In the base of a patient lifter, an actuator pushes down on a 6.35 mm steel plate with up to 6,000 N, through two lugs 15 mm either side of the middle. The plate lies on two parallel round rails, 31.75 mm in diameter, whose axes are 125.9 mm either side of the middle and 15.9 mm below the plate's underside. This part supports the plate under the lugs and carries the thrust to the rails. The lugs' feet are 61 mm long in the rails' direction, and the thrust meets the plate 27 mm from their rear end. Nothing may hang lower than the rails. The base is welded and gets wet in cleaning. Yearly need: 500.

Each lug passes on 3,000 N at 111 mm from a rail's axis, which makes 333 N m of bending. A rectangular tube of 50.8 × 25.4 × 2 mm, laid flat, carries this at about 140 MPa without help from the plate. S235 yields at 235 MPa, so plain stock is enough.

Laid flat, the tube is 50.8 mm wide under the lugs and fits within the 31.75 mm depth of the rails. It is sawn to 234 mm, and each end is coped to the rail's 31.75 mm diameter, up to 7 mm deep. The cope is set 3.2 mm below the tube's middle, so that the tube's top lies level with the tops of the rails and meets the plate.

The rails and the plate shut the tube's ends. Without an opening, air heated by the last weld would blow through the seam, and wash water that got in by such a leak would stay and rust the 2 mm wall from inside. Two 6 mm holes in the underside vent and drain the tube, 95 mm either side of the middle, where the bending is only about 93 N m. There are two because water can hang in a single hole of this size when no air comes in behind it.

CAD program (build123d, mm):

```python
"""Cross tube. Coped to the rails; it takes the actuator's thrust.

x runs across the base, y forward along the rails. The origin is the tube's middle,
12.7 below the plate's underside and 22 ahead of the rear end of the lugs' feet.
"""

from build123d import *

T5 = 4.76
LEG_X = 146.5
LEG_IN = LEG_X - T5
RAIL_D = 31.75
RAIL_X = LEG_IN - RAIL_D / 2
CROSS_TUBE = (50.8, 25.4, 2)
CROSS_HALF = 117
DRAIN_D, DRAIN_X = 6, 95  # two holes in the underside, which vent and drain the tube
SIDES = (1, -1)


def bore(d, at, way, depth):
    return Solid.make_cylinder(d / 2, depth, Plane(at, z_dir=way))


wide, high, wall = CROSS_TUBE
with BuildPart() as tube:
    with BuildSketch(Plane.YZ):
        RectangleRounded(wide, high, 2 * wall)
        RectangleRounded(wide - 2 * wall, high - 2 * wall, wall, mode=Mode.SUBTRACT)
    extrude(amount=CROSS_HALF, both=True)
    add([bore(RAIL_D, (s * RAIL_X, -wide, (high - RAIL_D) / 2), (0, 1, 0), 2 * wide) for s in SIDES], mode=Mode.SUBTRACT)
    add([bore(DRAIN_D, (s * DRAIN_X, 0, 0), (0, 0, -1), high) for s in SIDES], mode=Mode.SUBTRACT)

result = tube.part
```
